- Joins a flat suction blade to a robot's tool flange.
- Datum: the flange face, distances outward.
- Flange to ISO 9409-1-40-4-M6: centring bore Ø25 × 6, four M6 threads 9.5 mm deep on a 40 mm circle, Ø6 dowel hole on the same circle. The tool must always go back at the same angle.
- Blade: 5 mm sheet, 64 mm wide, starting at 22 mm. Its inner face lies 5 mm beside the axis. Two M5 screws, 24 mm apart, at 40 mm.
- Two suction cups, on average 151 mm out, pull square to the blade with 69 N at most.
- The flange screws must be reached with the blade off.
- Light weight saves payload. Oil mist.
- 1,500 a year.

The blade stands square to the flange, so the part is a disc with a tongue. Both are cut from one aluminium bar: the disc and its spigot are turned, the tongue is milled.

The spigot, 24.97 mm across and 5 mm long, centres in the flange's 6 mm deep bore and does not touch its floor. A hole for a Ø6 pin on the 40 mm circle fixes the angle.

The disc is 63 mm across and 12 mm thick. Its four screw heads are sunk 4 mm, so M6 × 16 screws reach 8 mm into the flange. They lie 14 mm off the tongue's middle plane, and their counterbores clear it by 3.6 mm.

The tongue is 44 mm wide, 10 mm thick and 40 mm long. Its face lies 5 mm off the axis, where the blade needs it, and its thickness takes the M5 threads. At its foot the cups bend it with 69 × 139 mm / 733 mm³ = 13 MPa.

The part in build123d (millimetres):

```python
"""Tool adapter."""

import math
from typing import NamedTuple
from build123d import *

X, Y, Z = Vector(1, 0, 0), Vector(0, 1, 0), Vector(0, 0, 1)
PITCH = {3: 0.5, 4: 0.7, 5: 0.8, 6: 1, 8: 1.25, 10: 1.5, 12: 1.75, 16: 2, 20: 1.5, 32: 1.5}  # ISO 261 coarse; M20 and M32 are cable gland threads to EN 60423
CLEAR = {3: 3.4, 4: 4.5, 5: 5.5, 6: 6.6, 8: 9, 10: 11, 16: 18}  # ISO 273 medium, but 0.5 more for M16
LEAD_IN = 0.5
SLIP = 0.03  # off a pilot that slides into its bore
GRIP = 0.02  # of a pressed dowel, ring or hub


class Holes(NamedTuple):
    """Like holes. out points out of the metal; kind is drill, ream or tap; head is a counterbore (diameter, depth)."""
    spots: list
    out: Vector
    d: float
    depth: float
    kind: str = "drill"
    through: bool = False
    head: tuple = None


def face_at(origin, out):
    """The plane through origin that looks along out."""
    return Plane(origin, x_dir=Y if abs(Vector(out).X) > 0.9 else X, z_dir=out)


def polar(r, angle, centre=(0, 0)):
    return centre[0] + r * math.cos(math.radians(angle)), centre[1] + r * math.sin(math.radians(angle))


def evenly(count, start=0):
    return tuple(start + 360 * k / count for k in range(count))


def on_face(origin, out, points):
    return [face_at(origin, out).from_local_coords(p) for p in points]


def circle_of(origin, out, diameter, angles):
    return on_face(origin, out, [polar(diameter / 2, a) for a in angles])


def corners(a, b):
    return [(a / 2, b / 2), (-a / 2, b / 2), (-a / 2, -b / 2), (a / 2, -b / 2)]


FLANGE_CIRCLE = 40
FLANGE_BORE = (25, 6)
ADAPTER_D, ADAPTER_T, TONGUE = 63, 12, (44, 10, 40)
BLADE_SCREWS = [(-12, 40), (12, 40)]
ADAPTER_TAPS = Holes([Vector(x, TONGUE[1] / 2, z) for x, z in BLADE_SCREWS], Y, 5, TONGUE[1], "tap", True)
ADAPTER_HOLES = Holes(circle_of((0, 0, ADAPTER_T), Z, FLANGE_CIRCLE, evenly(4, 45)), Z, CLEAR[6], ADAPTER_T, through=True, head=(11, 4))
ADAPTER_DOWEL = Holes([Vector(0, FLANGE_CIRCLE / 2, 0)], -Z, 6 - GRIP, 8, "ream")


def outline(points):
    """A polygon; a third number rounds that corner."""
    with BuildSketch() as sketch:
        Polygon(*[p[:2] for p in points], align=None)
        for p in points:
            if len(p) > 2:
                fillet(sketch.vertices().sort_by_distance((*p[:2], 0))[0], p[2])
    return sketch.sketch.face()


def disc(d, at=(0, 0)):
    with BuildSketch() as sketch:
        with Locations(at):
            Circle(d / 2)
    return sketch.sketch.face()


def oblong(a, b, r=0, at=(0, 0)):
    return outline([(at[0] + u, at[1] + v, r)[:3 if r else 2] for u, v in corners(a, b)])


def prism(shape, plane, start, end, mode=Mode.ADD):
    """Extrudes a flat shape from start to end along the plane's normal."""
    extrude(plane.offset(start).location * shape, end - start, dir=plane.z_dir, mode=mode)


def turn(profile, plane=Plane.XY, mode=Mode.ADD):
    """Revolves a profile of (radius, height) about the plane's normal."""
    revolve(plane.location * Plane.XZ.location * outline(profile), Axis(plane.origin, plane.z_dir), mode=mode)


def stepped(start, steps, bore=0, edge=LEAD_IN):
    """The profile of a shaft or ring from its steps of (diameter, end), with both ends chamfered; a cone has its other diameter third."""
    points, z = [], start
    for d, end, *cone in steps:
        points, z = points + [p for p in ((d / 2, z), ((cone or [d])[0] / 2, end)) if p not in points], end
    (r0, z0), (r1, z1), r = points[0], points[-1], bore / 2
    outside = [(r0 - edge, z0), (r0, z0 + edge), *points[1:-1], (r1, z1 - edge), (r1 - edge, z1)]
    return outside + ([(r + edge, z1), (r, z1 - edge), (r, z0 + edge), (r + edge, z0)] if bore else [(0, z1), (0, z0)])


def drill_depth(holes):
    """How deep the drill's full diameter goes: past a blind thread or reamed length."""
    return holes.depth + (0 if holes.through else {"drill": 0, "ream": 1, "tap": 2.5 * PITCH.get(holes.d, 0)}[holes.kind])


def drill_size(holes):
    return {"drill": holes.d, "ream": round(holes.d - 0.2, 1), "tap": round(holes.d - PITCH.get(holes.d, 0) + 0.01, 1)}[holes.kind]


def drill(*patterns):
    for holes in patterns:
        steps = ([holes.head] if holes.head else []) + [(holes.d, holes.depth)]
        if drill_depth(holes) > holes.depth:
            steps.append((drill_size(holes), drill_depth(holes)))
        profile, z = [(0, 0)], 0
        for d, depth in steps:
            profile, z = profile + [(d / 2, -z), (d / 2, -depth)], depth
        tool = Solid.revolve(Plane.XZ.location * outline(profile + [(0, -z)]), 360, Axis.Z)
        add([face_at(p, holes.out).location * tool for p in holes.spots], mode=Mode.SUBTRACT)


ADAPTER_SPIGOT = (FLANGE_BORE[0] - SLIP, FLANGE_BORE[1] - 1)
ADAPTER_PROFILE = stepped(-ADAPTER_SPIGOT[1], [(ADAPTER_SPIGOT[0], 0), (ADAPTER_D, ADAPTER_T + 1)], edge=0.3)

with BuildPart() as adapter:
    turn(ADAPTER_PROFILE)
    prism(disc(ADAPTER_D), Plane.XY, ADAPTER_T, ADAPTER_T + 1, Mode.SUBTRACT)
    prism(oblong(*TONGUE[:2]), Plane.XY, ADAPTER_T, ADAPTER_T + TONGUE[2])
    drill(ADAPTER_HOLES, ADAPTER_TAPS, ADAPTER_DOWEL)

result = adapter.part
```
